This shaft carries a pool cleaner's track sprocket and takes its drive from a clutch. It works in chlorinated or salt water; 60,000 are needed a year.

Positions are measured outward from the end face of the input gear, which is coaxial with it:

- The gear has a bore of 5.15 mm, 9 mm deep, that supports the shaft's inner end. The two can turn opposite ways, at 70 rpm each.
- The clutch hub lies from 0.15 to 35.15 mm and must not creep outward.
- The sprocket's hub lies from 36.15 to 70 mm and is closed there by a 2.4 mm web with a 3.4 mm hole. A ball bearing sits on it from 36 to 44 mm. The sprocket must come off from outside.
- Both hubs have hexagon sockets, 6.15 mm across the flats.

The belt pulls sideways with about 30 N at 63.5 mm. A jammed track adds 1.37 N m; the belt takes this up 17.1 mm from the axis, so its sideways pull rises to about 80 N.

Hexagon bar, 6 mm across the flats, fits both sockets and needs no keys. The water calls for 316 stainless. Turning adds the rest.

The inner end is turned down to a pilot, 5 mm across and 8 mm long, which runs in the gear's bore with 0.15 mm of play. Between the two hubs there is just 1 mm; a groove 0.8 mm wide there takes a retaining clip that stops the clutch hub. The outer end finishes at 70 mm, against the sprocket's web, and is tapped M3 for 8 mm, so one screw holds the sprocket and releases it from outside.

The groove's 5 mm core is the weak section. In normal running the belt bends it at about 52 MPa. In a jam the belt bends it at 138 MPa and the torque twists it at 56 MPa, together √(138² + 3 x 56²) = 169 MPa, about four fifths of the proof stress of annealed 316, 205 MPa.

CAD program (FreeCAD, mm):

```python
"""Output shaft. Its pilot runs in the input gear; clutch hub and sprocket sit on its flats.

Z runs outward from the shaft's inner end, so the gear's end face is at z = 8.
Constants that end in _X are measured from the cleaner's middle, where that face is at 134.
"""

import math
import FreeCAD as App
import Part
from FreeCAD import Vector

HEX = 6
HEX_CHAMFER = 0.7
HEX_CORNER = HEX / math.sqrt(3)
END_SCREW_D = 3
END_THREAD_L = 8
END_HOLE_L = 11
TAP_DRILL = 2.5
CLIP_D = 5
CLIP_GROOVE_W = 0.8
OUTPUT_BEARING_X, OUTPUT_SHAFT_X, OUTPUT_PILOT_D, OUTPUT_PILOT_L = 170, (126, 204), 5, 8


def slope(degrees):
    return math.tan(math.radians(degrees))


def polygon(points):
    return Part.Face(Part.makePolygon([*points, points[0]]))


def hexagon(corner):
    angles = [math.radians(60 * i) for i in range(6)]
    return polygon([Vector(corner * math.cos(a), corner * math.sin(a), 0) for a in angles])


def turned(profile):
    """Revolves (r, z) points about the Z axis."""
    face = polygon([Vector(r, 0, z) for r, z in profile])
    solid = face.revolve(Vector(0, 0, 0), Vector(0, 0, 1), 360)
    if solid.Volume < 0:
        solid.reverse()
    return solid


def hex_shaft(length, tapped):
    """Hexagon bar along Z with both ends chamfered, and an M3 hole in each end named."""
    end, core = HEX_CORNER - HEX_CHAMFER, TAP_DRILL / 2
    shaft = hexagon(HEX_CORNER).extrude(Vector(0, 0, length))
    shaft = shaft.common(turned([(0, 0), (end, 0), (end + 1, 1), (end + 1, length - 1), (end, length), (0, length)]))
    hole = [(0, 0), (END_SCREW_D / 2, 0), (END_SCREW_D / 2, END_THREAD_L), (core, END_THREAD_L), (core, END_HOLE_L), (0, END_HOLE_L + core * slope(20))]
    for upper in tapped:
        shaft = shaft.cut(turned([(r, length - z if upper else z) for r, z in hole]))
    return shaft


OUTPUT_SHAFT_L = OUTPUT_SHAFT_X[1] - OUTPUT_SHAFT_X[0]
OUTPUT_CLIP_X = OUTPUT_BEARING_X - CLIP_GROOVE_W


def clip_groove(z):
    return turned([(CLIP_D / 2, z), (5, z), (5, z + CLIP_GROOVE_W), (CLIP_D / 2, z + CLIP_GROOVE_W)])


pilot = OUTPUT_PILOT_D / 2
part = hex_shaft(OUTPUT_SHAFT_L, (1,))
part = part.cut(turned([(pilot - 0.4, 0), (pilot, 0.4), (pilot, OUTPUT_PILOT_L), (pilot + 1.2, OUTPUT_PILOT_L + 1.2), (5, OUTPUT_PILOT_L), (5, 0)]))
part = part.cut(clip_groove(OUTPUT_CLIP_X - OUTPUT_SHAFT_X[0]))

result = part.removeSplitter()
Part.show(result)
```
